- Cross member at the front of a warehouse robot's welded frame. It also gives two hook points for hoisting.
- Datum: top of the floor plate, robot's centre plane.
- Floor: 5 mm thick, slots 20.4 × 5.8 mm at ±90.
- Side walls: inner faces at ±336.3 at floor level, leaning in 3 degrees.
- Castor plates, 8 mm thick, butt against its front face from ±179 outward, undersides 67 up.
- Castors at ±258 push up with 3 kN each in hard braking. The lift's feet at ±138 push down.
- Drives in front reach 153 up. The cover's underside is 250 up.
- Hoisting: 180 kg on four hooks, of which two may carry all. The slings meet 1 m above the hooks and 235 mm behind this piece.
- Indoors; 400 a year.

The castors bend this piece between the lift's feet: 3 kN × 120 mm = 360 N·m. A 5 mm plate, 67 mm high in the middle, sees 96 MPa.

The hook points are part of the same plate. Each is a 36 mm wide post with an 18 mm hole centred 167 up, so the hook passes above the drives and the post stays under the cover. The plate is weak across its thickness. A hook with half the robot pulls 207 N that way, 92 mm above the castor plate, which gives 127 MPa at the post's foot. The sling also leans 309 mm sideways, to the robot's centre plane: 273 N along the plate adds 23 MPa, and the lift of 883 N adds 5 MPa, so the edge of the foot sees 155 MPa. S355 leaves a good margin there.

It is laser-cut in one piece, with no bends. Two tabs, 20 mm long and 4 mm deep, drop into the floor's slots and set its place for welding without a jig. They end 1 mm short of the floor's underside. The ends lean with the side walls, so the weld gap stays even, and the top rises to 75 mm where it meets the castor plates.

CAD program (CadQuery, mm):

```python
"""Bulkhead, lying on its rear face: x from the robot's centre plane, y up from the floor plate's top, z forward.
SKIRT_Z, FLOOR_Z, LIFTING_Z, CASTOR_H and SHELF_Z count from the ground."""

import math
import cadquery as cq

HALF_W = 354
SKIRT_Z = 20
DRAFT = 3
WALL = 4
FLOOR_Z = 28
FLOOR_T = 5
PLATE_T = 8
RIB_T = 5
FLOOR_TOP, TAB_H = FLOOR_Z + FLOOR_T, FLOOR_T - 1
BAY_X = 179
TAB_L = 20
BULKHEAD_TABS = (-90, 90)
LIFTING_X, LIFTING_Z, LIFTING_D = 309, 200, 18  # two of the robot's four eyes for hooks, under the top cover
CASTOR_H = 100
SHELF_Z = CASTOR_H + PLATE_T
LEAN = math.tan(math.radians(DRAFT))


def mirrored(half):
    """A whole outline from its +x half, given from the bottom up."""
    return half + [(-p[0], *p[1:]) for p in reversed(half)]


def plate(points, thickness):
    """A plate with its outline through (x, y) or (x, y, corner radius)."""
    body = cq.Workplane("XY").polyline([p[:2] for p in points]).close().extrude(thickness)
    for x, y, *radius in points:
        if radius:
            corner = cq.selectors.NearestToPointSelector((x, y, thickness / 2))
            body = body.edges("|Z").edges(corner).fillet(radius[0])
    return body


def lean(z):
    """How far the walls have leant in at that height."""
    return (z - SKIRT_Z) * LEAN


def inside_rail(z):
    return HALF_W - lean(z) - (WALL + RIB_T) / math.cos(math.radians(DRAFT))


def inside_cleat(z):
    return inside_rail(z) - PLATE_T / math.cos(math.radians(DRAFT))


def tab_at(x):
    return [(x - TAB_L / 2, 0), (x - TAB_L / 2, -TAB_H), (x + TAB_L / 2, -TAB_H), (x + TAB_L / 2, 0)]


top = SHELF_Z

eye = [
    (LIFTING_X + LIFTING_D, top, 3),
    (LIFTING_X + LIFTING_D, LIFTING_Z + LIFTING_D, LIFTING_D - 1),
    (LIFTING_X - LIFTING_D, LIFTING_Z + LIFTING_D, LIFTING_D - 1),
    (LIFTING_X - LIFTING_D, top, 5),
]
edge = [
    (inside_cleat(FLOOR_TOP), FLOOR_TOP),
    (inside_cleat(top), top),
    *eye,
    (BAY_X - 4, top, 3),
    (BAY_X - 14, CASTOR_H, 3),
]

result = (
    plate(mirrored(tab_at(BULKHEAD_TABS[1]) + [(x, z - FLOOR_TOP, *r) for x, z, *r in edge]), RIB_T)
    .faces(">Z")
    .workplane(origin=(0, 0, 0))
    .pushPoints([(-LIFTING_X, LIFTING_Z - FLOOR_TOP), (LIFTING_X, LIFTING_Z - FLOOR_TOP)])
    .hole(LIFTING_D)
)
```
